When a fuse link melts, a small lever in the holder's foot must flip 65° and drag the link's tail out of the tube. Design the spring that drives it. The tail holds the lever back for years, in rain and salt air, and the spring must still work after that.

Seen along the lever's pivot, with x outward and z up from its axis:

- A sleeve, 10 mm across and 14 long, surrounds the pivot.
- The lever's sides leave 15 mm between them. Its floor is at z = -7.75 and is to be pushed down, outward of the pivot.
- The fixed part offers a vertical wall at x = -7.2, from z = 8.5 to 20.

The tail bears on the lever about 35 mm from the axis. At the end of the flip, about 3.5 N should be left there. Yearly need: 20,000.

A torsion spring round the sleeve fits between the lever's sides. Its coil is 14.4 mm across outside, so one straight leg, 17 mm long, lies along the wall at x = -7.2. The other, about 16 mm long, dips 2° to touch the lever's floor. Neither needs a hook.

Inside, the coil measures 11.2 mm, which leaves 0.6 mm round the sleeve. A little over seven turns of 1.6 mm wire take 13.9 of the 15 mm. That many turns keep the spring soft, so its push fades less during the flip.

With the link in place it is wound up by 100°, about 350 N mm. After 65° of flip 35° remain: 350 x 35/100 / 35 mm = 3.5 N at the tail.

The program draws the spring wound up like this, so it must not be coiled to the drawn shape: it would then push with nothing. Relaxed, with the wall leg upright, the floor leg dips 102° instead of 2°. That makes just under seven turns, 12.8 x 2608/2508 = 13.3 mm across the middle of the wire and 11.7 mm inside.

The resting stress is 32 x 350 / (π x 1.6³) = 870 MPa, and nearer 1,000 on the inside of the coil. In 1.4 mm wire the same torque would give 1,300 before that addition. Spring-hard stainless wire is used, for the salt air.

The part in build123d (millimetres):

```python
"""Ejector spring, drawn wound up by 100 degrees, as it sits with the link in place.

The coil runs along z, the pivot's direction, from the middle of the wire at its first end. x is outward, and y is up: the brief's z.
"""

from math import cos, radians, sin
from build123d import *

EJECTOR_T = 1.5
EJECTOR_Z = -8.5
EJECTOR_HEEL = -13
HEEL = (-EJECTOR_HEEL, -EJECTOR_Z - EJECTOR_T / 2)
FLIP_WIRE, FLIP_COIL_R, FLIP_PITCH, FLIP_TURNS, FLIP_LEG, FLIP_DIP = 1.6, 6.4, 1.7, 7, 17, 2
FLIP_SWEEP = 360 * FLIP_TURNS + 90 - FLIP_DIP
FLIP_TOE = (HEEL[1] - (FLIP_COIL_R + FLIP_WIRE / 2) * cos(radians(FLIP_DIP))) / sin(radians(FLIP_DIP))
WIRE_BEND = 2


def turned(x, y, angle):
    a = radians(angle)
    return x * cos(a) - y * sin(a), x * sin(a) + y * cos(a)


wire = FLIP_WIRE
radius = FLIP_COIL_R
pitch = FLIP_PITCH
start = 180
angle = FLIP_SWEEP
first_leg = [(0, -FLIP_LEG, 0)]
last_leg = [(0, FLIP_TOE, 0)]

height = pitch * angle / 360
with BuildPart() as spring:
    with BuildLine() as path:
        add(Edge.make_helix(pitch, height, radius).rotate(Axis.Z, start))
        for leg, at, z in ((first_leg, start, 0), (last_leg, start + angle, height)):
            points = [(*turned(radius + out, on, at), z + up) for out, on, up in [(0, 0, 0), *leg]]
            FilletPolyline(points, radius=WIRE_BEND * wire) if len(leg) > 1 else Line(points)
    with BuildSketch(path.wire() ^ 0):
        Circle(wire / 2)
    sweep(path=path.wire())

result = spring.part
```
